A tubular gas burner under a griddle needs its open end closed gas-tight, and that same end held down on a support. The tube is 304 stainless, 25 mm outside with a 1.5 mm wall; from its axis and end face, the support is a flat rail 17 mm lower, reaching from 1 mm under the tube to 31 mm beyond its end, with a hole for a 4.8 mm sheet screw 15 mm beyond the end. The screw is driven from above, the load is about 5 N of burner weight, and the metal reaches 250 °C. Yearly need: 4,000.

Closing the tube and holding it down can be one bent piece: an upright wall that covers the end, and a foot that runs away from the tube, where a screwdriver has free access from above.

It is 304 stainless like the tube, so the weld joins equal metals, and 1.5 mm thick like the tube's wall, so both sides heat alike. The wall is 30 mm wide and stands 15 mm above the axis. That leaves a 2.5 mm land round the sides and top of the 25 mm tube for the weld bead.

The foot's underside is 17 mm below the axis, on the rail, and the foot is 25 mm long. Its 5.3 mm hole, 15 mm from the tube's end, clears the screw and leaves room for the head beside the bend. Laser cutting and a single fold make the whole piece.

The model, in FreeCAD:

```python
"""Burner end."""

import FreeCAD as App
import Part
from FreeCAD import Vector

SHEET = 1.5
CLEAR = 5.3
GRIDDLE_TUBE = 25
END_DROP = 17
END_SCREW = 15

tube = GRIDDLE_TUBE
drop = END_DROP


def edge_at(shape, point):
    return min(shape.Edges, key=lambda e: e.CenterOfMass.distanceToPoint(point))


half = tube / 2 + 2.5
profile = Part.makePolygon([
    Vector(-half, 0, half),
    Vector(-half, 0, -drop),
    Vector(-half, 25, -drop),
    Vector(-half, 25, SHEET - drop),
    Vector(-half, SHEET, SHEET - drop),
    Vector(-half, SHEET, half),
    Vector(-half, 0, half),
])
end = Part.Face(profile).extrude(Vector(2 * half, 0, 0))

# Sheet bent with an inside radius of its thickness
end = end.makeFillet(2 * SHEET, [edge_at(end, Vector(0, 0, -drop))])
end = end.makeFillet(SHEET, [edge_at(end, Vector(0, SHEET, SHEET - drop))])

screw_hole = Part.makeCylinder(CLEAR / 2, drop, Vector(0, END_SCREW, -drop))
end = end.cut(screw_hole)

result = end
Part.show(result)
```
